On a robot's elbow the fixed lines end at two bulkhead fittings, where a replaceable hose set plugs in. This bracket holds them. It sits on a flat steel wall with two tapped M6 holes 40 mm apart; their midpoint is the datum. The wall ends 40 mm from the datum, and the fittings belong beyond its edge, on a face square to it, 150 mm from the datum along the line of the holes. One has an M16 thread and a 19 mm nut, the other M20 and 24 mm, and a spanner must reach both. Hoses tug with up to 100 N. Weld spatter and dust are about. The need is 400 a year.

A foot and a face at right angles make one bend in one strip, so this is laser-cut S235, folded on the brake and painted. A moulding or casting tool would never pay at 400 a year.

The strip is 6 mm thick and 76 mm wide. A 100 N tug acts 133 mm beyond the nearer screw and makes 13 N m. Across that screw's hole the section has 416 mm³, so it sees 32 MPa and stays stiff when someone pulls a plug.

The face is 56 mm deep. Its 16.5 and 20.5 mm holes stand 36 mm apart, which leaves about 11 mm between the nuts' corners, and 34 mm down, where both nuts sit on flat metal clear of the 8 mm bend radius.

CAD program (FreeCAD, mm):

```python
"""Outlet bracket."""

import math
import FreeCAD as App
import Part
from FreeCAD import Vector

CLEARANCE = {3: 3.4, 4: 4.5, 5: 5.5, 6: 6.6, 8: 9, 10: 11, 12: 13.5, 16: 17.5, 20: 24}
SHEET, SHEET_BEND = 6, 8  # brackets: thickness, inside radius
X, Y, Z = Vector(1, 0, 0), Vector(0, 1, 0), Vector(0, 0, 1)


def fold(start, reach, drop, width):
    """Bent sheet: its section, extruded along Y, with rounded ends."""
    y = -width / 2
    bend = Vector(reach - SHEET_BEND, y, -SHEET_BEND)
    middle = Vector(math.sqrt(0.5), 0, math.sqrt(0.5))
    inner, outer = SHEET_BEND, SHEET_BEND + SHEET

    under = [Vector(start, y, 0), bend + Z * inner, bend + X * inner, Vector(reach, y, drop)]
    over = [Vector(start, y, SHEET), bend + Z * outer, bend + X * outer, Vector(reach + SHEET, y, drop)]
    section = Part.Wire([
        Part.LineSegment(under[0], under[1]).toShape(),
        Part.Arc(under[1], bend + middle * inner, under[2]).toShape(),
        Part.LineSegment(under[2], under[3]).toShape(),
        Part.LineSegment(under[3], over[3]).toShape(),
        Part.LineSegment(over[3], over[2]).toShape(),
        Part.Arc(over[2], bend + middle * outer, over[1]).toShape(),
        Part.LineSegment(over[1], over[0]).toShape(),
        Part.LineSegment(over[0], under[0]).toShape(),
    ])
    bent = Part.Face(section).extrude(Y * width)

    # the short edges through the sheet, at the corners of both ends
    ends = [e for e in bent.Edges if abs(e.Length - SHEET) < 0.01]
    return bent.makeFillet(SHEET, ends)


OUTLET_REACH, OUTLET_SPOTS = 150, {"signal": (-18, -34), "air": (18, -34)}  # where the wrist's dress plugs in

bracket = fold(-32, OUTLET_REACH, -56, 76)

holes = [Part.makeCylinder(CLEARANCE[6] / 2, SHEET + 2, Vector(x, 0, -1), Z) for x in (-20, 20)]
for use, d in (("signal", 16.5), ("air", 20.5)):
    y, z = OUTLET_SPOTS[use]
    holes.append(Part.makeCylinder(d / 2, SHEET + 2, Vector(OUTLET_REACH - 1, y, z), X))

result = bracket.cut(holes)
Part.show(result)
```
